Pupils press a spring connector on top of a foam-bodied rover with up to 15 N, and two cross members under the deck must carry that push to the side walls; at a lever's end, one may have to take it all, 5.3 mm off the middle. Measured from the deck's underside and the mid-plane, the walls' inner faces are at ±21.5 mm, and for each member every wall has two slots 3 mm wide and 7 mm high through its 3 mm thickness, centred 8 and 19 mm down. Two fore-and-aft ribs, 3 mm thick and centred at ±12 mm, cross each member; they reach 12 mm down and are slotted 6 mm from below. The floor lies 29.3 mm down, and 100,000 members are needed a year.

This is a short beam on edge, so depth costs only a little board. I take 3 mm faced foam from a steel-rule die, like the walls it hangs in.

It is 25 mm deep and leaves 4.3 mm above the floor. All 15 N at mid-span would give 15 × 43 / 4 = 161 N mm, or 0.52 MPa.

The ribs cross in two slots 3 mm wide and 6 mm deep, cut from the top. There 19 mm of depth remains. With the push 5.3 mm off the middle, the nearer wall takes 9.3 N, and this section sees 9.3 × 11 / 181 = 0.57 MPa.

Two tabs at each end share the load on the walls, at up to 9.3 / (2 × 3 × 2.4) = 0.65 MPa. Such figures are high for foam and must be proven. The tabs are 7.4 mm high for 7 mm slots, so they hold without glue, and their corners are rounded to 0.6 mm for entry.

The model, in CadQuery:

```python
"""Bulkhead. Carries the deck under the connector, and hangs in each wall by two tabs.

Drawn flat: x runs across the rover from its mid-plane, y is the height above the ground, and the deck's underside is at y = 50.
"""

import cadquery as cq

BOARD = 3.0
TAB_GRIP = 0.4  # a tab is this much longer than its slot
TAB_LEAD = 0.6  # lead-in radius at a tab's corners
DECK_Z = 50.0
WALL_Y = 21.5  # inner face
RIB_Y = 10.5  # inner face
BULKHEAD_Z = 25.0
BULKHEAD_TABS, BULKHEAD_TAB, LAP = (31.0, 42.0), 7.0, 6.0  # bulkheads and ribs are notched into each other by LAP

# each bar runs the full width and makes a tab at both ends
tabs = (
    cq.Workplane("XY")
    .pushPoints([(0, z) for z in BULKHEAD_TABS])
    .rect(2 * (WALL_Y + BOARD), BULKHEAD_TAB + TAB_GRIP)
    .extrude(BOARD)
    .edges("|Z")
    .fillet(TAB_LEAD)
)

bulkhead = (
    cq.Workplane("XY")
    .moveTo(0, (BULKHEAD_Z + DECK_Z) / 2)
    .rect(2 * WALL_Y, DECK_Z - BULKHEAD_Z)
    .extrude(BOARD)
    .union(tabs)
)

notches = (
    cq.Workplane("XY")
    .pushPoints([(side * (RIB_Y + BOARD / 2), DECK_Z) for side in (-1, 1)])
    .rect(BOARD, 2 * LAP)
    .extrude(BOARD)
)

result = bulkhead.cut(notches)
```
